This is the piece of a transfer cart's deck that lies over a battery and comes off to service it. One foot of a 25 t load, 200 mm square and carrying 61 kN, may stand anywhere on it. Forty a year.

From the cart's centre, x across and y along: the deck's edge is at x = 1,250, and the neighbouring cover ends at x = 420; leave 2 mm there. Seams with the next sections are centred at y = -1,725 and -50, each 6 mm wide.

The frame supports it along x = 464 and x = 1,147, and across at y = -1,725, -1,560, -520 and -50. A stiffener that comes off with it lies at y = -1,040. Two cleats, welded on under it at y = -1,472 and -303, hold it down by M12 screws that come through the frame's side beam. The top must be flat and flush with its neighbours, 15 mm above the frame. People handle its edges.

The gaps leave a rectangle of 828 x 1,669 mm. Its full 15 mm of height is used as solid S355 plate.

The worst place for a foot is the middle of a bay of about 506 x 683 mm, between the stiffener and a frame plate. The usual plate formula gives about 280 MPa there, against a yield of 355. A 12 mm plate on packing would see 280 x (15/12)² = 440 MPa and stay bent. Loading with a real foot should confirm the estimate.

The blank is laser-cut, with 2 mm corners. It has no holes, so nothing collects dirt or lets it fall on the battery. That also means it can't be screwed to the router's table, so its edges are broken 0.3 mm by hand. At about 163 kg it needs lifting gear.

The part in FreeCAD (millimetres):

```python
"""Middle wing. The origin is the middle of its underside, at x = 836 and y = -887.5 from the cart's centre."""

import FreeCAD as App
import Part
from FreeCAD import Vector

DECK_W = 2500
DECK_L = 6000
DECK_T = 15
SEAMS, SEAM_GAP = (-1725, -50, 1350), 6
COVER_W, COVER_GAP = 840, 2
EDGE_W, EDGE_SEAM = 30, 3  # a fixed strip along each end, with a seam behind it
SPANS = list(zip([-DECK_L / 2, *(y + SEAM_GAP / 2 for y in SEAMS)], [*(y - SEAM_GAP / 2 for y in SEAMS), DECK_L / 2]))
PLATES_END = DECK_L / 2 - EDGE_W - EDGE_SEAM
SECTIONS = [(max(near, -PLATES_END), min(far, PLATES_END)) for near, far in SPANS]
SECTION_L = [far - near for near, far in SECTIONS]
WING_W = (DECK_W - COVER_W) / 2 - COVER_GAP
EDGE_BREAK = 0.3  # on the cut edges, top and bottom, dressed by hand
section = 1
width = WING_W

plate = Part.makeBox(width, SECTION_L[section], DECK_T, Vector(-width / 2, -SECTION_L[section] / 2, 0))
plate = plate.makeFillet(2, [e for e in plate.Edges if e.BoundBox.ZLength > DECK_T / 2])
plate = plate.makeChamfer(EDGE_BREAK, [e for e in plate.Edges if e.BoundBox.ZLength < DECK_T / 2])

result = plate
Part.show(result)
```
